- Fixes a roller pin to the upper end of a sliding 15 mm profile rail.
- Datum: the pin's axis and the rail's rear face.
- Rail: upright, ends 9.5 mm below the axis; holes for M4 screws from the front, 17.5 and 32.5 mm below it. Its sides have their full width only from 2.7 to 3.9 mm and from 11 to 14.5 mm in front of the rear face.
- Pin: 10 mm seat; its collar rests 12 mm behind the rail's rear face. An M8 nut on a 16 mm washer clamps it from the front.
- Load: up to 101 N across or along the rail, 30 mm behind the rail's rear face, reversing each cycle.
- Room: a guide block comes within 42 mm below the axis; a cover is 27 mm above it.
- Quantity: 300 a year. It moves with the tool.

The load twists the joint with 101 N × 30 mm = 3 N m, and a push across the rail also tries to swing the holder about two screws that stand in line. The upper screw then has to grip for about 220 N. The holder also reaches round the rail's sides, which stops it turning if a screw loosens. Its lips reach 4.5 mm forward, just past the narrow flat on each flank, with 0.05 mm of play over the rail's width.

C45 is milled, with rail seat and pin bore cut in one set-up so that the pin stands square to the rail. The body is 12 mm thick, which sets the collar where it belongs and gives the M4 screws full threads.

Above the rail's end the lips are cut away, and the washer sits flat with 1.5 mm to the rail. The holder is 22 mm wide, rounded about the pin, and ends 37 mm below it, almost 5 mm short of the guide block.

CAD program (CadQuery, mm):

```python
"""Follower holder.

The pin's axis is X = Y = 0, with Y up. Z = 0 is the face under the pin's collar, 12 mm behind the rail's rear face; Z points to the front.
"""

import cadquery as cq

EDGE = 0.3  # broken edges, mouths of tapped and reamed holes
LEAD_IN = 0.5  # rear mouth of the pin bore, inner edges of the lips
FORK_PLAY = 0.05  # of the rail between the lips, over its whole width
CROWN = 41.5
RAIL_W = 15
LIFT_RAIL_L, LIFT_RAIL_FOOT = 226, -194
END_HOLES = (8, 23)  # from each end of the lift rail
HOLDER_W, HOLDER_T, HOLDER_L, HOLDER_LIP, HOLDER_FOOT_R = 22, 12, 37, 4.5, 2
PIN_SEAT_D = 10
RAIL_HEAD = LIFT_RAIL_FOOT + LIFT_RAIL_L - CROWN
HOLDER_SCREWS = [(0, RAIL_HEAD - e) for e in END_HOLES]


def within(low, high):
    """Selects the edges that lie wholly inside a box."""
    return cq.selectors.BoxSelector(low, high, boundingbox=True)


body = (
    cq.Workplane("XY")
    .moveTo(-HOLDER_W / 2, 0)
    .threePointArc((0, HOLDER_W / 2), (HOLDER_W / 2, 0))
    .lineTo(HOLDER_W / 2, -HOLDER_L)
    .lineTo(-HOLDER_W / 2, -HOLDER_L)
    .close()
    .extrude(HOLDER_T + HOLDER_LIP)
    .edges("|Z").edges("<Y").fillet(HOLDER_FOOT_R)
    .faces("<Z").edges().chamfer(EDGE)
)

# The rail's slot between the lips, and the clear face above the rail's head
slot = cq.Workplane("XY", origin=(0, 0, HOLDER_T)).rect(RAIL_W + FORK_PLAY, 2 * HOLDER_L).extrude(HOLDER_LIP)
head = (
    cq.Workplane("XY", origin=(0, RAIL_HEAD, HOLDER_T))
    .box(2 * HOLDER_W, HOLDER_W, HOLDER_LIP, centered=(True, False, False))
)
body = body.cut(slot.union(head))

# Inner edges of the lips
top = HOLDER_T + HOLDER_LIP
lip_x = RAIL_W / 2 + 0.5
body = body.edges(within((-lip_x, -HOLDER_L - 1, top - 0.1), (lip_x, RAIL_HEAD + 1, top + 0.1))).chamfer(LEAD_IN)

# Pin bore and screw holes
holes = (
    cq.Workplane("XY")
    .circle(PIN_SEAT_D / 2)
    .extrude(HOLDER_T)
    .union(cq.Workplane("XY").pushPoints(HOLDER_SCREWS).circle(4 / 2).extrude(HOLDER_T))
)
mouth = PIN_SEAT_D / 2 + 1
result = (
    body.cut(holes)
    .edges(within((-mouth, -HOLDER_L + 1, HOLDER_T - 0.1), (mouth, mouth, HOLDER_T + 0.1)))
    .chamfer(EDGE)
    .edges(within((-mouth, -mouth, -0.1), (mouth, mouth, 0.1)))
    .chamfer(LEAD_IN)
)
```
